A steel bar across the top of four batteries, 176 kg together, holds them down while their cart is craned and trucked. Each end of the bar needs a support on the case's 4 mm steel side wall.

- Datum: the wall's inner face and the batteries' top face.
- The bar's underside must stop 7 mm above the batteries, so that the 10 mm foam under it is squeezed by 30% and no more.
- Its M8 x 20 screw is 24 mm from the wall and passes through 6 mm of bar from above.
- The nearest battery is 55 mm from the wall.
- A jolt of 1 g upward puts 0.86 kN on each support.
- No access from below once the batteries are in.
- Two per case, 80 a year.

With no access from below, the thread must be in the support itself. A short piece of steel angle gives a level shelf to tap and an upright leg to weld to the wall.

The shelf's top is set 7 mm above the batteries. The bar comes down hard on it, so tightening the screw cannot crush the foam or load the battery lids further.

I use 45 x 45 x 8 mm angle. That is not a stock size, so it is sawn from 60 x 60 x 8 with both legs cut down to 45; left at 60, the shelf would run into the battery. The 8 mm leg gives the M8 thread one diameter of engagement, and the 20 mm screw reaches right through it. The shelf ends 10 mm short of the battery. The jolt bends it by 0.86 kN x 16 mm = 14 N m; over a length of 60 mm that is 22 MPa.

The 45 mm leg spreads the pull down the thin wall. S235 welds to it easily, and at this number three saw cuts and one tapped hole beat a bent part.

The model, in OpenSCAD:

```openscad
// Clamp cleat, drawn upside down: x = 0 is the wall's inner face, y = 0 the
// shelf's top, 7 mm above the batteries, and +Y points down.

$fn = 96;

CASE_W = 824;
CASE_T = 4;
CLAMP_BOLT_X = 384;
CLEAT_LEG = 45;
CLEAT_T = 8;
CLEAT_L = 60;
eps = 0.01;

module angle_bar(width, height, wall, length) {
    linear_extrude(length)
        union() {
            square([width, wall]);
            square([wall, height]);
        }
}

difference() {
    angle_bar(CLEAT_LEG, CLEAT_LEG, CLEAT_T, CLEAT_L);
    translate([CASE_W / 2 - CASE_T - CLAMP_BOLT_X, -eps, CLEAT_L / 2])
        rotate([-90, 0, 0])
            cylinder(h = CLEAT_T + 2 * eps, r = 8 / 2);
}
```
